The outer layer of a transformer coil ends at the bottom with a connection tab whose toe hangs below the last turn. This part ties that toe down and supports the turn. Datum: coil centre, z up, front at -y.

1. It surrounds a paper measuring 123 x 292 mm with 21.4 mm corners.
2. The last turn is 4 mm thick. Its lower edge starts at z = -86 mm at the front and climbs 4 mm in one round: rearward on the left, forward on the right.
3. The taped toe is 20.6 mm wide, centred at x = -17.5 mm. Its front is at y = -154.6 mm and its end at z = -97 mm. Behind it a mica pad, 26 mm wide and 1 mm thick, lies against the coil.
4. Level supports stand at z = -102 mm; straight packing may fill any gap above them.
5. The toe pulls outward with up to 82 N.
6. Winding temperature 190 °C, no metal. 6,000 a year.

A closed loop can hold the toe without any fastener, so glass tape is wound on the finished coil and bonded by the varnish. Glass keeps its strength at 190 °C and conducts nothing.

The band is 4 mm thick, flush with the layer above, and its lower edge lies level at z = -96 mm. That leaves 6 mm for plain packing. Along the middle 130 mm of each side its upper edge follows the climbing turn, so the turn is supported there instead of hanging over a wedge-shaped gap. Elsewhere the edge lies level at z = -86 mm, and the turn, bonded to its layer, spans a gap of up to 4 mm.

At the front, short lengths of the tape first fill the space behind the tab. The lower 2 mm of the band run on behind it, and the upper 8 mm go over the toe as a raised run. It slopes at 60° on either side. The 82 N pull puts 82/(2 x sin 60°) = 47 N into each slope. On 8 x 4 mm that is 1.5 MPa, small for bonded glass tape. The last 3 mm of the toe stay visible below it.

CAD program (OpenSCAD, mm):

```openscad
// Anchor band. Glass tape, wound up under the primary's last turn so that it can't slip, and then over the foot of the last tab.

$fn = 96;
eps = 0.01;

LEG_W = 60;
STACK = 130;
WINDOW_H = 220;
TUBE_PLAY = 1;
TUBE_T = 1.5;
TUBE_R = 3;
WEDGE_T = 3;
BLOCK_T = 8;
MARGIN = 16;  // from each end of the windings to the blocks and wedges
FILLER_L = 130;  // length of the strips that fill it
PRIMARY_FILLERS = [17, 19, 0.3];  // middle heights, low and high, and slant
SECONDARY_T = 7.2;
PRIMARY_T = 4;
PRIMARY_TURN = 4;
PAPER_T = 0.4;
BARRIER_T = 1;
BAND_W = 10;
DUCT = 9.5;  // air duct between two layers, at the front and at the back
WRAPS = [  // after each duct: corner radius, paper, layer
    [9, PAPER_T, SECONDARY_T],
    [13, BARRIER_T, PRIMARY_T],
    [16, PAPER_T, PRIMARY_T],
    [19, PAPER_T, PRIMARY_T],
    [21, PAPER_T, PRIMARY_T],
];
TAP_X = 17.5;
TAP_RAMP = 60;  // the angle at which a tapped turn rises out of its layer
TAB_W = 20;
TAB_T = 3;
BINDING_TURNS = 2;  // the run over the toe is as high as two turns, which tie down the other tabs; it takes their 2 x 41 N
TAP_TAPE_T = 0.3;
TAP_PAD_T = 1;
BOTH = [-1, 1];
LOW = 0;
HIGH = 1;
COIL_H = WINDOW_H - 2 * BLOCK_T;
WINDING_H = COIL_H - 2 * MARGIN;

// An outline of the coil (half width, half depth, corner radius), further out all round.
function grown(outline, by) = [for (size = outline) size + by];

// Inner outline and thickness of a layer, counted from the leg outward.
function coil_layer(k) =
    k == 0
    ? [grown([LEG_W / 2 + TUBE_PLAY, STACK / 2 + WEDGE_T, TUBE_R], TUBE_T), SECONDARY_T]
    : let (
          last = coil_layer(k - 1),
          inner = grown(last[0], last[1]),
          wrap = WRAPS[k - 1]
      )
      [grown([inner[0], inner[1] + DUCT, wrap[0]], wrap[1]), wrap[2]];

OUTER_LAYER = coil_layer(len(WRAPS));
COIL_FRONT = grown(OUTER_LAYER[0], OUTER_LAYER[1])[1];
OUTER_LAYER_X = OUTER_LAYER[0][0] + OUTER_LAYER[1] / 2;

function heading(from, to) = atan2(to[1] - from[1], to[0] - from[0]);
function left_of(angle) = [-sin(angle), cos(angle)];

// The rounded corner b of a line from a to c, moved to the left by side.
function bend_points(a, b, c, radius, side, steps = 16) =
    let (
        start = heading(a, b),
        turn = heading(b, c) - start,
        way = sign(turn),
        centre = b + way * radius / cos(turn / 2) * left_of(start + turn / 2)
    )
    [for (i = [0:steps]) centre - way * (radius - way * side) * left_of(start + turn * i / steps)];

// A line with rounded corners, moved to the left by side.
function bent_line(middle, radius, side) =
    let (n = len(middle) - 1)
    concat(
        [middle[0] + side * left_of(heading(middle[0], middle[1]))],
        [for (i = [1:n - 1]) each bend_points(middle[i - 1], middle[i], middle[i + 1], radius, side)],
        [middle[n] + side * left_of(heading(middle[n - 1], middle[n]))]
    );

// Section of sheet or wire that follows the corners of its middle line.
module bent_section(middle, thick) {
    upper = bent_line(middle, 1.5 * thick, thick / 2);
    lower = bent_line(middle, 1.5 * thick, -thick / 2);
    polygon(concat(lower, [for (i = [len(upper) - 1:-1:0]) upper[i]]));
}

// In plan: out of the outer layer, over a tap's pad, its foot and so much tape on that, and back into the layer.
function raised_turn_line(tape) =
    let (
        layer = PRIMARY_T / 2 - COIL_FRONT,
        rise = PRIMARY_T + TAP_PAD_T + TAP_TAPE_T + TAB_T + tape,
        bend = 1.5 * PRIMARY_T * tan(TAP_RAMP / 2),
        crown = TAB_W / 2 + bend,
        root = crown + rise / tan(TAP_RAMP),
        half = [[crown, layer - rise], [root, layer], [root + bend + TAP_PAD_T / 2, layer]]
    )
    concat([for (i = [2:-1:0]) [-half[i][0], half[i][1]]], half);

module rounded_outline(outline) {
    offset(r = outline[2])
        square([2 * (outline[0] - outline[2]), 2 * (outline[1] - outline[2])], center = true);
}

module coil_ring(outline, thick) {
    difference() {
        rounded_outline(grown(outline, thick));
        rounded_outline(outline);
    }
}

// Its slanted face lies along the end turn of a layer. Origin: the middle of the level face.
module end_filler(sizes, which, thick) {
    height = sizes[which];
    rise = -BOTH[which] * FILLER_L / 2 * tan(sizes[2]);
    rotate([90, 0, 90])
        linear_extrude(thick, center = true)
            polygon([
                [-FILLER_L / 2, 0],
                [FILLER_L / 2, 0],
                [FILLER_L / 2, height + rise],
                [-FILLER_L / 2, height - rise],
            ]);
}

module band_ring(height) {
    translate([0, 0, -WINDING_H / 2 - BAND_W])
        linear_extrude(height)
            coil_ring(OUTER_LAYER[0], OUTER_LAYER[1]);
}

module band() {
    band_ring(BAND_W);

    // up to the end turn, which leaves a different height free on each side
    intersection() {
        band_ring(2 * BAND_W);
        for (which = [LOW, HIGH])
            translate([BOTH[which] * OUTER_LAYER_X, 0, -COIL_H / 2])
                end_filler(PRIMARY_FILLERS, which, PRIMARY_T + 2 * eps);
    }

    // over the foot of the last tab
    translate([0, 0, -WINDING_H / 2 - BINDING_TURNS * PRIMARY_TURN])
        linear_extrude(BINDING_TURNS * PRIMARY_TURN)
            translate([-TAP_X, 0])
                bent_section(raised_turn_line(TAP_TAPE_T), PRIMARY_T);
}

band();
```
